Four of these posts form the welded mast of a man-high serving robot, with their centres at the corners of a 90 mm square. Measured from the post's lower end, which stands on the chassis plate, two decks surround it at 95 and 193 mm with 22 mm square openings, a waist plate is welded round it at 705 mm, and a top plate is welded on at 988.5 mm. A threaded plug, 16.6 mm square, is welded inside the foot, and a 10 mm round bush crosses the post at 214 mm for a bracing bolt. The worst post carries 1.2 kN in compression. A shove at the head adds 25 N sideways, bending it between bush and waist plate. Indoor use; 800 a year.

Square tube gives flat faces to weld plates to and a hollow for the plug. I take 20 x 20 x 1.5 mm mild steel: it leaves 1 mm all round in the deck openings, and its 17 mm inside takes the plug with 0.2 mm a side.

Strength is ample. At the bush hole about 76 mm² remains, so 1.2 kN gives 16 MPa. The sideways 25 N over half of the 491 mm bay makes 6.1 N m, or at most 18 MPa across the hole.

The post is sawn square at both ends to 988.5 mm, which sets the height of the top plate. One 10.1 mm hole is drilled through both walls at 214 mm, so the bush slides through and is welded at each face. There is nothing else to machine, and all four posts are alike.

The model, in build123d:

```python
"""Upright."""

from build123d import *

SHOULDER_Z = 1068
CASTOR_H = 50
CHASSIS_T = 5
CHASSIS_TOP = CASTOR_H + CHASSIS_T
PILLAR_L = 95
DECK_T = 3
MIDDLE_Z = CHASSIS_TOP + PILLAR_L
MIDDLE_TOP = MIDDLE_Z + DECK_T
UPPER_Z = MIDDLE_TOP + PILLAR_L
UPPER_TOP = UPPER_Z + DECK_T
UPRIGHT_W = 20
UPRIGHT_WALL = 1.5
UPRIGHT_R = 2.5
CLEAT_BUSH_HOLE = 10.1
CLEAT_BOLT_Z = 18
BEAM_W = 25
TOP_T = 6
SADDLE_T = 6
SADDLE_Z = SHOULDER_Z - BEAM_W / 2 - SADDLE_T
MAST_TOP = SADDLE_Z - TOP_T


def square_tube(width, wall, radius):
    with BuildSketch() as tube:
        RectangleRounded(width, width, radius)
        RectangleRounded(width - 2 * wall, width - 2 * wall, radius - wall, mode=Mode.SUBTRACT)
    return tube.sketch


with BuildPart() as upright:
    extrude(square_tube(UPRIGHT_W, UPRIGHT_WALL, UPRIGHT_R), amount=MAST_TOP - CHASSIS_TOP)
    with Locations((0, 0, UPPER_TOP + CLEAT_BOLT_Z - CHASSIS_TOP)):
        Cylinder(CLEAT_BUSH_HOLE / 2, 2 * UPRIGHT_W, rotation=(0, 90, 0), mode=Mode.SUBTRACT)

result = upright.part
```
